- Function: a gearmotor turns this part by 90° to shut two cutting jaws and let them open. A spring keeps the jaws' tails pressed on it.
- Datum: the motor's shaft, 6 mm across with two flats 4 mm apart. Torque is 1.8 N m rated and 2.7 N m peak.
- Jaws: 4 mm thick, level with this part. Pivots are 26 mm ahead of the shaft, ±9 mm to the sides. The tails' straight running faces stand at ±10 mm when the jaws are shut.
- The blade's middle is 52 mm beyond the pivots. The gap there must open to at least 12 mm, for stalks of 8 mm.
- When shut, the jaws must stay shut without motor torque.
- Each tail presses with up to 600 N, as the jaws meet.
- Room: a wall 16 mm behind the shaft; the pivots' pins ahead.
- Grease, sap and water; 60 a year.

A plate with two round ends does it. Set across, it holds both tails 10 mm out. The contacts then lie in line with the shaft, so the tails' force has no lever to turn it back. That fixes the length at 20 mm.

The width sets the opening. At 10 mm the tails come in until each jaw has turned about 9°, and the blade opens some 17 mm.

The shaft's flats are only 4.5 mm wide, so 2.7 N m press on their edges with a couple of about 600 N. This and the sliding tails call for a hard part that doesn't rust: stainless 420, laser cut from 4 mm sheet, hardened to 50 HRC and polished.

The bore has 0.2 mm of play, so that the cut hole slips on as it is. This lets the cam turn by some 2.6°, but near the shut position that moves a tail by only 5 x (1 − cos 2.6°) = 0.005 mm.

CAD program (build123d, mm):

```python
"""Cutter cam."""

from build123d import *

CAM_LONG = 20
CAM_SHORT = 10
CAM_PLAY = 0.2
JAW = 4
GEARMOTOR_SHAFT = 6
GEARMOTOR_FLATS = 4

with BuildSketch() as bore:
    Circle((GEARMOTOR_SHAFT + CAM_PLAY) / 2)
    Rectangle(2 * GEARMOTOR_SHAFT, GEARMOTOR_FLATS + CAM_PLAY, mode=Mode.INTERSECT)
with BuildPart() as cam:
    with BuildSketch():
        SlotOverall(CAM_LONG, CAM_SHORT)
        add(bore.sketch, mode=Mode.SUBTRACT)
    extrude(amount=JAW)

result = cam.part
```
